- Closes a small servo motor, holds its rear bearing, and carries a brake and the posts of a circuit board.
- Datum: the motor housing's open face is z = 0; the brake sits at z = 5.
- Motor housing: 42 mm square with corners turned to 54 mm, bore 38.04 mm, four M3 through screws at (±15.5, ±15.5). Windings end at z = -2.
- Bearing: 13 mm outside, 4 wide, from z = -1.5. It must slide along the axis, pushed by a wave washer that works at 1 mm height with 13 N.
- Brake: 36 mm across, 0.16 N m, three M2.5 screws on a 30 mm circle at 60, 180 and 300 degrees. The shaft is 5 mm.
- Board posts: M3 studs 5 mm long, at (±12.5, 22.5) and (0, -22.5).
- Room: 54 × 62 mm, the long side along y.
- Dry, warm. 500 a year.

Alignment of the two rotor bearings is the main demand. A 38 mm spigot enters the motor's own bore, and the bearing seat is cut in the same set-up as that spigot and all the holes. The plate is then turned over and faced to 5 mm. Milled 6061 suits this.

The seat is 13.012 mm, so the outer ring can slide. It is 5 mm deep: four for the bearing and one for the washer. That leaves a 1.5 mm wall round a 10 mm hole, which the washer pushes against. The spigot stands 1.5 mm deep and stays 0.5 mm off the windings.

Two of the board's posts lie outside the motor's square and the third beyond its opposite side, so the outline grows a 4 mm radius ear at each. The ears reach y = ±26.5, well inside the cavity. The studs use the plate's full thickness.

The part in OpenSCAD (millimetres):

```openscad
// End shield.

$fn = 96;

TIE_CLEAR = 3.4;
LEAD_IN = 0.4;
BEARING_FLOAT = 0.012;
FRAME = 42;
FRAME_CORNER_D = 54;
TIE_SPACING = 31;
TIES = [for (x = [-1, 1], y = [-1, 1]) [x * TIE_SPACING / 2, y * TIE_SPACING / 2]];
MOTOR_BEARING = [5, 13, 4];  // 695
FLOATING_SEAT_D = MOTOR_BEARING[1] + BEARING_FLOAT;
WASHER_ROOM = 1;
STATOR_D = 38;
SHIELD_T = 5;
SHIELD_SPIGOT_H = 1.5;
EAR_R = 4;
EAR_ROOT_R = 3.5;
BRAKE_BORE = 10;
BRAKE_PCD = 30;
POSTS = [[-12.5, 22.5], [12.5, 22.5], [0, -22.5]];
eps = 0.01;

// Evenly spaced points on a pitch circle.
function on_circle(pcd, count, start) =
    [for (k = [0 : count - 1])
        let (a = start + 360 * k / count)
        pcd / 2 * [cos(a), sin(a)]];

BRAKE_SCREWS = on_circle(BRAKE_PCD, 3, 60);

// The NEMA 17 square with turned corners.
module frame_outline() {
    intersection() {
        square(FRAME, center = true);
        circle(d = FRAME_CORNER_D, $fn = 192);
    }
}

// The fillet between an ear and the frame's flat, on one side of the ear.
module ear_root(post, side) {
    up = sign(post[1]);
    rise = FRAME / 2 + EAR_ROOT_R - abs(post[1]);
    reach = sqrt(pow(EAR_R + EAR_ROOT_R, 2) - rise * rise);
    centre = post + [side * reach, up * rise];
    inside = up * (FRAME / 2 - 1);
    difference() {
        polygon([post, centre, [centre[0], inside], [post[0], inside]]);
        translate(centre) circle(EAR_ROOT_R);
    }
}

// The motor's square, with an ear for each standoff.
module shield_outline() {
    frame_outline();
    for (post = POSTS) {
        translate(post) circle(EAR_R);
        for (side = [-1, 1])
            if (side * post[0] <= 0) ear_root(post, side);
    }
    for (side = [-1, 1]) {
        x = POSTS[1][0];
        y = POSTS[1][1];
        ear = [side * (x + EAR_R * cos(30)), y + EAR_R * sin(30)];
        flat_end = [side * FRAME / 2, sqrt(pow(FRAME_CORNER_D, 2) - pow(FRAME, 2)) / 2];
        polygon([[side * x, y], flat_end, ear]);
    }
}

module spigot() {
    translate([0, 0, -SHIELD_SPIGOT_H])
        cylinder(h = LEAD_IN, r1 = STATOR_D / 2 - LEAD_IN, r2 = STATOR_D / 2, $fn = 192);
    translate([0, 0, -SHIELD_SPIGOT_H + LEAD_IN])
        cylinder(h = SHIELD_SPIGOT_H - LEAD_IN + 1, d = STATOR_D, $fn = 192);
}

module through_holes(points, d) {
    for (p = points)
        translate([p[0], p[1], -SHIELD_SPIGOT_H - 1])
            cylinder(h = SHIELD_T + SHIELD_SPIGOT_H + 2, d = d);
}

module bearing_seat() {
    translate([0, 0, -SHIELD_SPIGOT_H - eps]) {
        cylinder(h = MOTOR_BEARING[2] + WASHER_ROOM + eps, d = FLOATING_SEAT_D);
        cylinder(h = LEAD_IN + eps, r1 = FLOATING_SEAT_D / 2 + LEAD_IN + eps, r2 = FLOATING_SEAT_D / 2);
    }
}

module end_shield() {
    difference() {
        union() {
            linear_extrude(SHIELD_T) shield_outline();
            spigot();
        }
        bearing_seat();
        through_holes([[0, 0]], BRAKE_BORE);
        through_holes(TIES, TIE_CLEAR);
        through_holes(POSTS, 3);
        through_holes(BRAKE_SCREWS, 2.5);
    }
}

end_shield();
```
